This is the innermost of three concentric shafts in a robot's forearm. It takes one motor's torque to a bevel gear in the wrist: 4.7 Nm at peak, reversing, at up to 2,950 rpm, and it must not whirl.

Zero is the end of the motor's shaft:
- 0 to 16: coupling with an internal involute spline, module 0.5, 20 teeth, pressure angle 20°. The shaft floats 0.35 mm in it as the forearm warms.
- 24 to 27 and 668 to 671: lip seals for Ø12.
- 659 to 665: ball bearing 12 × 24 × 6, which fixes the shaft lengthways.
- 762 to 772: needle bearing for Ø12, without an inner ring.
- 773 on: bevel gear, bore Ø12 P7, warmed to go on, with a key 4 × 4 × 14 centred at 780.5. The tight fit and a set screw hold it lengthways. Nothing may pass 792.

The tubes around it are Ø15 inside or more. The shaft goes in from the wrist end, through seals and bearings. 300 a year, grease inside.

The shaft passes spline first through seals and bearings for Ø12, so it is Ø12 for nearly its whole 788 mm and the spline is only Ø11 over its tips.

Whirling is the worry. Resting on spline and ball bearing alone, 654 mm apart, it would whirl near 3,400 rpm. The needle bearing 105 mm further on holds the end nearly square and raises that to about 4,800 by estimate, well above 2,950.

The spline runs from 2 to 14, which leaves 2 mm to the motor for growth. A Ø8.5 neck behind it is the weakest place, with 16 × 4,700 / (π × 8.5³) = 39 MPa. Two snap-ring grooves hold the ball bearing.

The edges that pass the seals must not cut them. Behind the neck a smooth cone rises from Ø10 to Ø12 at 20° to the axis, from 21 to 23.75, and ends short of the first seal. A plain step with a chamfer of 0.25 mm would start at Ø11.5, 1.5 mm too wide, and would catch and cut the seals' lips, which are narrower than the shaft until it stretches them. Both snap-ring grooves pass the seal at 668 on their way in, so their edges are rounded by 0.1 and polished.

The cone does not save the lips from the spline, whose sharp teeth go through them first. For fitting, the spline and neck need a thin, smooth cap with a tapered nose, Ø11.1 inside and Ø11.9 outside, pushed on as far as the cone. It passes the needle bearing too, and is pulled off at the motor's end before the motor and its coupling go on.

I take 42CrMo4 bright bar, turn the ends, hob the spline and grind it all along. The needles run straight on the shaft, so that track is induction-hardened, and so are both seals' tracks.

CAD program (build123d, mm):

```python
"""The innermost shaft. z runs along the forearm toward the wrist; the brief's zero, the end of the motor's shaft, lies at z = 120."""

import math
from collections import namedtuple
from build123d import *

X = Vector(1, 0, 0)
Z = Vector(0, 0, 1)
Turned = namedtuple("Turned", "outside inside grooves mouth recesses", defaults=((), (), None, ()))  # steps, grooves and a bore's recesses are (diameter, from, to) along z; mouth: a bore's wider chamfer
Key = namedtuple("Key", "width height length in_shaft in_hub")  # DIN 6885 A
Gear = namedtuple("Gear", "module teeth start end")
Ring = namedtuple("Ring", "bore outside width")
Motor = namedtuple("Motor", "frame length flange pilot pcd screw shaft_d shaft_l key power_plug signal_plug")
Plug = namedtuple("Plug", "thread d length angled")
Clip = namedtuple("Clip", "seat groove width radial")  # a retaining ring
LEAD = 0.5  # chamfer at both ends of the shaft
BACKLASH = 0.1


def polar(radius, angle):
    return radius * math.cos(math.radians(angle)), radius * math.sin(math.radians(angle))


def clip_groove(clip, face, way):
    """The groove of a retaining ring that stands against a face, on its side way."""
    return clip.groove, *sorted((face, face + way * (clip.width + 0.1)))


def tip_d(gear):
    return gear.module * (gear.teeth + 2)


FOREARM_LENGTH = 920
KEY_4 = Key(4, 4, 14, 2.5, 1.8)
KEY_6 = Key(6, 6, 20, 3.5, 2.8)
B_6901 = Ring(12, 24, 6)
NEEDLES = Ring(12, 16, 10)
SNAP_12 = Clip(12, 11.4, 1, 1.3)
WRIST_POWER, WRIST_SIGNAL = Plug(17, 21, 30, False), Plug(12, 16, 30, False)
MOTOR_80 = Motor(80, 168, 10, 70, 90, 5, 19, 30, KEY_6, WRIST_POWER, WRIST_SIGNAL)
KEYWAY_RELIEF = 4
BOX_REAR = 90
SHAFT_WHEEL_TEETH = 53
A5_WHEEL = Gear(2, SHAFT_WHEEL_TEETH, 124, 138)
A4_FACE = 740
SMALL_SHAFT_END = 10
SMALL_KEY_AT = 19.5
A5_SHAFT_FROM = A5_WHEEL.end + 4
MOTOR_SHAFT_TO = BOX_REAR + MOTOR_80.shaft_l
SPLINE, SPLINE_PLAY, SPLINE_NECK = Gear(0.5, 20, MOTOR_SHAFT_TO + 2, MOTOR_SHAFT_TO + 14), 0.03, 8.5  # involute; 8 MPa at peak torque with half its teeth bearing
SPINDLE_FROM = A4_FACE - 2
SPINDLE_SOCKET = 24
SOCKET_TO = SPINDLE_FROM + SPINDLE_SOCKET
LAND_FROM = SOCKET_TO + KEYWAY_RELIEF
INNER_BEARING_AT = LAND_FROM + 13
INNER_SHOULDER = INNER_BEARING_AT + B_6901.width
A6_SHAFT_TO = FOREARM_LENGTH - SMALL_SHAFT_END
A6_NECK_TO = A5_SHAFT_FROM - 1
A6_SHAFT = Turned([(tip_d(SPLINE), SPLINE.start, A6_NECK_TO), (NEEDLES.bore, A6_NECK_TO, A6_SHAFT_TO)], (),  # on three supports it whirls at 4,800 rpm, and runs at 2,950
                  [(SPLINE_NECK, SPLINE.end, A6_NECK_TO), clip_groove(SNAP_12, INNER_BEARING_AT, -1), clip_groove(SNAP_12, INNER_SHOULDER, 1)])
A6_KEYS = (FOREARM_LENGTH - SMALL_KEY_AT,)
CONE_D, CONE_ANGLE = 10, 20  # leads the seals' lips from the neck onto the full diameter; degrees to the axis
CONE_EDGE = [(CONE_D / 2 + rise, A6_NECK_TO + rise / math.tan(math.radians(CONE_ANGLE))) for rise in (-0.5, 2)]  # (radius, z); runs on past both ends of the cone
GROOVE_ROUND = 0.1  # on the edges of both snap-ring grooves, which pass a seal; polished


def polygon(points, plane=Plane.XY, radius=0):
    with BuildSketch(plane) as sketch:
        turning = sum(a[0] * b[1] - a[1] * b[0] for a, b in zip(points, [*points[1:], points[0]]))
        Polygon(*(points if turning > 0 else points[::-1]), align=None)
        if radius:
            fillet(sketch.vertices(), radius)
    return sketch.sketch


def stepped(steps, inward, most=LEAD):
    """The edge of turned steps as (radius, z), with a lead-in on every outer corner."""
    points, way = [], -1 if inward else 1
    for k, (d, start, end) in enumerate(steps):
        for z, other, along in ((start, k - 1, 1), (end, k + 1, -1)):
            drop = way * (d - steps[other][0]) / 2 if 0 <= other < len(steps) else 2 * most
            lead = min(most, drop / 2, (end - start) / 3)
            corner = [(d / 2 - way * lead, z), (d / 2, z + along * lead)] if lead > 0.2 else [(d / 2, z)]
            points += corner[::along]
    return points


def turn(shape, axis=Axis.Z):
    """Revolves a turned shape, with its bores and grooves."""
    plane = Plane.XZ if axis == Axis.Z else Plane.YX
    start, end = shape.outside[0][1], shape.outside[-1][2]
    inside = stepped(shape.inside, True, shape.mouth or LEAD) if shape.inside else [(0, start), (0, end)]
    if shape.inside and shape.inside[-1][2] < end:
        d, _, floor = shape.inside[-1]
        inside = [*inside[:-2], (d / 2, floor), (0, floor), (0, end)]
    revolve(polygon([*stepped(shape.outside, False), *inside[::-1]], plane), axis)
    for d, a, b in shape.grooves:
        crown = max(step[0] for step in shape.outside if step[1] < b and step[2] > a) / 2 + 0.01
        revolve(polygon([(d / 2, a), (crown, a), (crown, b), (d / 2, b)], plane), axis, mode=Mode.SUBTRACT)
    for d, a, b in shape.recesses:
        revolve(polygon([(0, a), (d / 2, a), (d / 2, b), (0, b)], plane), axis, mode=Mode.SUBTRACT)


def key_plane(d, key, z):
    return Plane((d / 2 - key.in_shaft, 0, z), x_dir=Z, z_dir=X)


def key_shape(d, key, z, mode):
    """A key, or its seat, on the +x side of a shaft."""
    with BuildSketch(key_plane(d, key, z)) as slot:
        SlotOverall(key.length, key.width)
    extrude(slot.sketch, key.height, mode=mode)


def half_tooth(module, teeth, radius, play=BACKLASH):
    """Half the angle that a 20 degree involute tooth takes up at that radius."""
    pitch_r, pressure = module * teeth / 2, math.radians(20)
    roll = math.acos(min(1, pitch_r * math.cos(pressure) / radius))
    return (math.pi * module / 2 - play) / (2 * pitch_r) + math.tan(pressure) - pressure - math.tan(roll) + roll


def tooth_flank(gear, beyond, play):
    """Radii from a tooth's root outward, each with half its angle there."""
    pitch_r = gear.module * gear.teeth / 2
    root, tip = pitch_r - 1.25 * gear.module, pitch_r + gear.module + beyond
    return [(r, math.degrees(half_tooth(gear.module, gear.teeth, r, play))) for r in (root + (tip - root) * k / 4 for k in range(5))]


def spur_outline(gear, beyond=0, play=BACKLASH):
    """Involute teeth, the first on +x; their flanks may run on beyond the tips."""
    flank = tooth_flank(gear, beyond, play)
    root, tip = flank[0][0], flank[-1][0]
    step = 360 / gear.teeth
    with BuildSketch(Plane.XY.offset(gear.start)) as sketch:
        with BuildLine():
            for k in range(gear.teeth):
                rising, falling = [[polar(r, k * step + way * half) for r, half in flank] for way in (-1, 1)]
                Spline(*rising)
                ThreePointArc(rising[-1], polar(tip, k * step), falling[-1])
                Spline(*falling[::-1])
                Line(falling[0], polar(root, (k + 1) * step - flank[0][1]))
        make_face()
    return sketch.sketch


def tooth_gaps(gear, play=BACKLASH):
    with BuildSketch(Plane.XY.offset(gear.start)) as gaps:
        Circle(tip_d(gear) / 2 + 1)
        add(spur_outline(gear, 0.15 * gear.module, play).moved(Pos(0, 0, -gear.start)), mode=Mode.SUBTRACT)
    return gaps.sketch


def diameter_at(shape, z):
    return next(d for d, start, end in shape.outside if start <= z <= end)


def keyed_shaft(shape, key, places):
    with BuildPart() as shaft:
        turn(shape)
        for z in places:
            key_shape(diameter_at(shape, z), key, z, Mode.SUBTRACT)
    return shaft.part


with BuildPart() as shaft:
    add(keyed_shaft(A6_SHAFT, KEY_4, A6_KEYS))
    fillet(shaft.edges().filter_by(GeomType.CIRCLE).filter_by(lambda e: e.radius > NEEDLES.bore / 2 - 0.01 and INNER_BEARING_AT - 2 < e.center().Z < INNER_SHOULDER + 2), GROOVE_ROUND)
    revolve(polygon([*CONE_EDGE, (CONE_EDGE[1][0], CONE_EDGE[0][1])], Plane.XZ), Axis.Z, mode=Mode.SUBTRACT)
    extrude(tooth_gaps(SPLINE, SPLINE_PLAY), SPLINE.end - SPLINE.start, mode=Mode.SUBTRACT)

result = shaft.part
```
